- One of two outer supports for the shoulder of a rover's arm. It carries the end of the shoulder's shaft.
- Datum: the shoulder axis, on the support's inner face.
- Bearing: 24 outside, 5 wide, with a flange 26 × 1.1 that stays on the inner side.
- Below, the support is screwed to the edge of a plate 12 thick and 116 long, whose underside is 76 below the axis. Its M5 threads are 70 below the axis, at ±9.5 and ±28.5.
- A small shield is held on the outside by an M3 screw 29 below the axis.
- A disc of 76 diameter turns 2.5 inside the inner face.
- Radial load up to 350 N, with the arm stretched out on a 20° cross slope.
- Dust and sun. Two a year.

The load lies in the plane of the support, so a flat plate is enough. I cut it by laser from 4.76 mm 7075-T6, then drill, tap and ream it in a jig. The hard alloy suits a pressed seat and an M3 thread in so thin a plate. Paint protects it.

The seat is reamed to 23.99 mm for a press fit. The plate is slightly thinner than the bearing, so the bearing's flange, not a shoulder, sets its depth. A 0.3 mm lead-in on the inner side starts it.

The plate is 100 mm high, 74 mm wide at the foot and rounded by 30 mm at the top, with 12 mm of metal above the bearing. At the row of four screws, 350 N × 70 mm gives about 8 MPa in the net section.

The 5.5 mm holes let the support find its place on the shaft before it is tightened.

The model, in FreeCAD:

```python
"""Outer upright."""

import FreeCAD as App
import Part
from FreeCAD import Vector

T5 = 4.76
CLEARANCE = {2.5: 2.9, 2.9: 3.3, 3: 3.4, 3.5: 3.9, 4: 4.5, 5: 5.5, 6: 6.6}
BEARING_6802 = (15, 24, 5, 17.9)
SEAT_6802 = BEARING_6802[1] - 0.01  # N7, where the outer ring is pressed in


def barrel(d, z0, z1, x=0, y=0):
    """A cylinder along the z axis."""
    return Part.makeCylinder(d / 2, z1 - z0, Vector(x, y, z0))


def plate_seat(d, thickness=T5):
    """A reamed bearing seat through a plate, with a lead-in on the side of the bearing's flange."""
    lead_in = Part.makeCone(d / 2 + 0.3, d / 2, 0.3)
    return [lead_in, barrel(d, -0.5, thickness + 0.5)]


PLATE = 12
SHOULDER_Z = 490
TURRET_Z = 414


def make_outer_upright():
    bottom, top = TURRET_Z - SHOULDER_Z, 24
    corners = [Vector(-37, bottom, 0), Vector(37, bottom, 0), Vector(35, top, 0), Vector(-35, top, 0)]
    part = Part.Face(Part.makePolygon(corners + corners[:1])).extrude(Vector(0, 0, T5))
    for y, size in ((top, 30), (bottom, 2)):
        edges = [e for e in part.Edges if abs(e.CenterOfMass.y - y) < 0.01 and abs(e.CenterOfMass.x) > 34]
        part = part.makeFillet(size, edges)

    holes = plate_seat(SEAT_6802)
    for x in (-28.5, -9.5, 9.5, 28.5):
        holes.append(barrel(CLEARANCE[5], -0.5, T5 + 0.5, x, TURRET_Z + PLATE / 2 - SHOULDER_Z))
    holes.append(barrel(3, -0.5, T5 + 0.5, 0, -29))
    for hole in holes:
        part = part.cut(hole)
    return part.removeSplitter()


result = make_outer_upright()
Part.show(result)
```
